Three inductive switches tell a vehicle where its lifting deck is: down, up, and too high. They watch a steel flag that rises with the deck, and need one common holder.

Heights are from the steel base plate; distances are from the flag's face.
- The switches are M12 × 1, 45 mm long, with 17 mm nuts. They lie level, with their noses 2 mm from the flag.
- Their heights are 30, 108 and 111 mm. The first two are in one column and the third in a column 26 mm to the side.
- Each height must adjust by 2 mm up or down, and each gap on its own.
- The plate has two M5 threads, 36 mm apart, 4 mm out from the flag's face and centred between the columns.
- The flag passes 27 mm above the plate at its lowest.
- Each switch weighs 25 g. Indoors, 200 a year.

Three light switches and two floor screws suit a plain angle, laser-cut from 3 mm 5052 aluminium, bent once and tumbled. It needs no coating indoors.

The upright is 62 mm wide and 132 mm high, with its outer face 24 mm from the flag. It so grips each 45 mm switch near its middle, with thread free on both sides for the nuts, and those nuts set the 2 mm gap.

Each switch has an upright slot, 12.5 mm wide and 16.5 mm long, which gives the 2 mm of height either way. The columns are 26 mm apart, so the 17 mm nuts stand side by side although two of the heights differ by only 3 mm.

The foot is 32 mm long and points toward the flag, where the threads are. Its two 5.5 mm holes lie 20 mm from the upright's face. At 3 mm thick, with M5 heads on top, it stays well under the flag's 27 mm.

The model, in build123d:

```python
"""Switch bracket. It stands on the base plate at z = 0; the upright's outer face lies on x = 0, and the flag's face on x = -24."""

from build123d import *

SENSOR_HOLE = 12.5
TUBE = 40
PAD_T, CASTOR_PAD_T, CAP_T, BRACKET_T, BRACKET_R = 8, 10, 12, 3, 3
CASTOR_H = 128
RISER_T = 20
RAIL_Z = CASTOR_H + CASTOR_PAD_T + RISER_T
RAIL_TOP = RAIL_Z + TUBE
POST_L = 118
LIFT_Z = RAIL_TOP + POST_L + CAP_T  # underside of the steel base plate
FOOT_L, FOOT_SCREW, FOOT_PITCH = 32, 20, 36  # the foot: its length, its holes' distance from the upright's face, and their pitch
STROKE = 60
LIFT_TOP = LIFT_Z + PAD_T
FLAG_H = 20
FLAG_Z = LIFT_TOP + 29
SWITCH_BRACKET_W = 62
SWITCH_BRACKET_H = 132
SWITCH_EARLY = 1
SWITCH_LATE = 2
SWITCH_SLOT = 4
SWITCHES = [(-13, FLAG_Z + SWITCH_EARLY), (-13, FLAG_Z + FLAG_H + STROKE - SWITCH_EARLY), (13, FLAG_Z + FLAG_H + STROKE + SWITCH_LATE)]  # down, up, overtravel
CLEAR = {3: 3.4, 4: 4.5, 5: 5.5, 6: 6.6, 8: 9, 10: 11, 12: 13.5}


def folded(plane, points, t, r):
    """Section of a sheet whose one face runs through the points, with the metal on its left; r is the inner radius."""
    line = [Vector(p) for p in points]
    ways = [(b - a).normalized() for a, b in zip(line, line[1:])]
    normals = [Vector(-w.Y, w.X) for w in ways]
    mitres = [normals[0], *((a + b) / (1 + a.dot(b)) for a, b in zip(normals, normals[1:])), normals[-1]]
    back = [p + m * t for p, m in zip(line, mitres)]
    with BuildSketch(plane) as sheet:
        with BuildLine():
            Polyline(line + back[::-1], close=True)
        make_face()
        for k in range(1, len(line) - 1):
            outer, inner = (line[k], back[k]) if ways[k - 1].cross(ways[k]).Z > 0 else (back[k], line[k])
            fillet(sheet.vertices().sort_by_distance(inner)[0], r)
            fillet(sheet.vertices().sort_by_distance(outer)[0], r + t)
    return sheet.sketch


FOOT_HOLES = [(-FOOT_SCREW, y) for y in (-FOOT_PITCH / 2, FOOT_PITCH / 2)]
width = SWITCH_BRACKET_W
height = SWITCH_BRACKET_H
holes = [(y, z - LIFT_TOP) for y, z in SWITCHES]
d = SENSOR_HOLE
slot = SWITCH_SLOT
reach = 0

with BuildPart() as bracket:
    extrude(folded(Plane.XZ, [(-FOOT_L - reach, 0), (0, 0), (0, height)], BRACKET_T, BRACKET_R), width / 2, both=True)
    with Locations((-reach, 0)), Locations(FOOT_HOLES):
        Hole(CLEAR[5] / 2)
    with BuildSketch(Plane.YZ), Locations(holes):
        SlotOverall(d + slot, d, rotation=90) if slot else Circle(d / 2)
    extrude(amount=-BRACKET_T, mode=Mode.SUBTRACT)

result = bracket.part
```
